- Joins the driven link of a small camera-gimbal joint to its bearings and lets the leads through. Datum: outer face of the tail bearing; z toward the driven link.
- Bearings: two, 6 x 10 x 3 mm, at z 0 to 3 and 10 to 13. Their inner rings must slide, so that a 15 N wave washer, 0.5 mm high when fitted, can preload them from the tail.
- A 0.7 mm retaining clip for a 5 mm groove holds the washer.
- Driven link: cast aluminium; its hub face is at z 14 and it grips to z 18. Two joints have a 5.97 mm bore for pressing, the third a 6.03 mm bore for bonding.
- Encoder magnet, 6 mm bore and 2 mm long, on the tail beyond the clip; its field must not be disturbed.
- Leads: one of 1.2 mm with eight of up to 0.9 mm round it, inside a sleeve with a 0.2 mm wall.
- Up to 430 g hangs on it; damp air.
- 60,000 a year for three joints in each drone.

Eight leads in a ring round the ninth need about 3.2 mm, and the sleeve adds 0.4 mm, so I bore the shaft 4 mm and keep a 1 mm wall. Stainless 303 turns well, resists damp and is hardly magnetic, which suits the encoder.

All diameters come from bar on a lathe. The bearing length is 5.994 mm, so the inner rings slide. A collar 7.4 mm across and 1 mm long fills the space between the front bearing and the link's hub, and locates both. Beyond it the seat is 6.01 mm. It presses into the 5.97 mm bores by 0.04 mm and leaves a thin glue gap in the 6.03 mm one. Its tip is tapered to start straight.

The clip's groove leaves only 0.5 mm of wall, or 7 mm² of section. The washer's 15 N gives 2 MPa there. It also exceeds the 4.2 N of the hanging gimbal, so the bearings stay loaded. The tail runs 3.4 mm past the bearing for washer, clip and encoder magnet.

Pressing can load the groove far more than the washer does. The aluminium yields a little round so tight a fit, and grips with about 100 MPa over 70 mm². At a friction of 0.15 the push is about 1 kN, which would put 150 MPa in the groove if it came on the tail. So press on the collar, with a tube slipped over the bearing length.

The model, in CadQuery:

```python
"""Gimbal shaft. Hollow for the leads. Its z = 0 lies 2 mm from the tail bearing's outer face, toward the driven link"""

import cadquery as cq

SHIM = 0.5
SHAFT_PLAY = 0.006
GIMBAL_FLANGE = (33, 2)
GIMBAL_TUBE = (12, 11)
CUP_Z = (4.6, 12)
GIMBAL_SHAFT = (6, 4, 7.4)
GIMBAL_SHAFT_Z = (-5.4, 16)
GIMBAL_CLIP = (5, 0.7)
SHAFT_SEAT = 6.01

GIMBAL_CLIP_Z = -GIMBAL_FLANGE[1] - SHIM - GIMBAL_CLIP[1]


def gimbal_shaft_profile():
    r, seat, collar, (tail, tip) = (GIMBAL_SHAFT[0] - SHAFT_PLAY) / 2, SHAFT_SEAT / 2, GIMBAL_SHAFT[2] / 2, GIMBAL_SHAFT_Z
    return [(r - 0.3, tail), (r, tail + 0.3), (r, GIMBAL_TUBE[1]), (collar, GIMBAL_TUBE[1]), (collar, CUP_Z[1]), (seat, CUP_Z[1]), (seat, tip - 0.3), (r - 0.3, tip)]


def tube(outside, bore, length):
    return cq.Workplane("XY").circle(outside / 2).circle(bore / 2).extrude(length)


shaft = (
    cq.Workplane("XZ")
    .polyline(gimbal_shaft_profile() + [(GIMBAL_SHAFT[1] / 2, z) for z in GIMBAL_SHAFT_Z[::-1]])
    .close()
    .revolve(360, (0, 0, 0), (0, 1, 0))
    .cut(tube(8, GIMBAL_CLIP[0], GIMBAL_CLIP[1] + 0.05).translate((0, 0, GIMBAL_CLIP_Z - 0.05)))
)

result = shaft
```
